A rocker closes a vacuum interrupter by pushing on a contact spring, and opens it by pulling on a slotted eye; this pin, carried in the rocker's fork, does both. The fork is 54 mm wide outside, with two cheeks 6 mm thick and 10 mm holes; centred between them lie the eye, 18.8 mm wide with an 11 mm slot, and the spring's thrust ring, 19 mm inside and 38 mm outside, against which the pin lies crosswise. It carries up to 1,990 N, turns through 18 degrees against the ring in 10,000 operations, must fit between bracket legs 70 mm apart, and is needed 3,000 times a year.

The pin is a short beam that also rubs on the ring, so it is turned from C45 steel, hardened and ground.

- Diameter: 9.95 mm, which runs in the 10 mm holes with 0.05 mm of play. The ring loads each half of the pin with 995 N, on average 14 mm from the middle, and a cheek bears it at 24 mm. That makes 995 x 9.75 = 9.7 N m, or 100 MPa.
- Head: 14 mm across and 2.5 mm thick, so the pin can't pass through the fork.
- Groove: 8 mm across, for an E-clip at the other end. It starts 54.2 mm from the head, which gives the fork 0.2 mm of end play. It lies outside the cheeks, where there is no bending.
- Length: 59.7 mm over all, within the 70 mm between the bracket's legs. The far end has a 0.5 mm chamfer to find the holes.

The model, in build123d:

```python
"""Stem pin."""

from build123d import *

E_CLIP = {4: (3.2, 7, 0.6), 6: (4, 9, 0.7), 8: (6, 12, 0.7), 10: (8, 16, 1), 12: (9, 18.5, 1.1)}  # by pin: groove, outside, thickness
RUN = 0.05  # running play, off the shaft
END_PLAY = 0.2
PIN_D = 10
STEM_FORK_W = 54


def outline(*points, plane=Plane.XY):
    with BuildSketch(plane) as sketch:
        with BuildLine():
            Polyline(*points, close=True)
        make_face()
    return sketch.sketch


def half_section(*points):
    """Radius and height, to be revolved about z."""
    return outline(*points, plane=Plane.XZ)


def stepped(start, *steps, bore=0):
    """Half section of a turned piece: from start, each step is a diameter and where it ends."""
    points, z = [(bore / 2, start)], start
    for d, end in steps:
        points += [(d / 2, z), (d / 2, end)]
        z = end
    return half_section(*points, (bore / 2, z))


def clip_end(d, grip, play=RUN):
    """The steps of a pin's end that takes an E-clip."""
    groove, _, t = E_CLIP[d]
    return (d - play, grip), (groove, grip + t + 0.05), (d - play, grip + t + 2)


d = PIN_D
grip = STEM_FORK_W

with BuildPart() as pin:
    revolve(stepped(-2.5, (d + 4, 0), *clip_end(d, grip + END_PLAY)), Axis.Z)
    chamfer(pin.edges().filter_by(GeomType.CIRCLE).sort_by(Axis.Z)[-1], 0.5)

result = pin.part
```
